- Ends the rearward travel of a hand-pushed carriage on a slicer's plastic board, and comes off so that the carriage can be washed.
- Datum: middle of the board's end face, which is 104 wide and 12.7 high.
- Two M4 threads in that face at 38 either side of the middle, for thumb screws with a 9 mm shoulder.
- The carriage has a lip on each side, 3.2 thick, which runs in a groove in the board's edge and reaches in to 47.8 from the middle. The lips arrive level with the end face.
- A slam brings 250 N, at worst all on one lip.
- Nothing may stand above the board's upper face.
- Juice, detergent, 82 °C rinse. 1,500 a year.

A flat strip across the end closes both grooves. It is 304 stainless, 3 mm thick, laser cut and tumbled; at this volume no press tool is needed.

At 102 mm long it ends 51 mm from the middle and covers 3.2 mm of each lip. The screws sit at 38 mm, so a lip pushes with a lever of about 11.4 mm. With the load shared, 125 N x 11.4 mm bends the section beside the hole, 10.5 x 3 mm, to 90 MPa. If one lip takes all 250 N it is 181 MPa, still under the yield of about 205.

The strip is 15 mm high. Its upper edge is flush with the board, so the extra 2.3 mm hangs below. The holes are 4.5 mm, easy for M4 thumb screws, and the corners are rounded by 2 mm for the hands that take it off every day.

CAD program (FreeCAD, mm):

```python
"""Slide stop. Origin between its holes; its upper edge lies flush with the board."""

import FreeCAD as App
import Part
from FreeCAD import Vector

BOARD_T = 12.7
THUMB_Y = 38
STRIP_L, STRIP_H, STRIP_T, STRIP_HOLE_D = 102, 15, 3, 4.5

stop = Part.makeBox(STRIP_L, STRIP_H, STRIP_T, Vector(-STRIP_L / 2, BOARD_T / 2 - STRIP_H, 0))
upright = [e for e in stop.Edges if e.BoundBox.ZLength > STRIP_T / 2]
stop = stop.makeFillet(2, upright)

holes = [
    Part.makeCylinder(STRIP_HOLE_D / 2, STRIP_T + 2, Vector(x, 0, -1))
    for x in (-THUMB_Y, THUMB_Y)
]
stop = stop.cut(holes)

result = stop
Part.show(result)
```
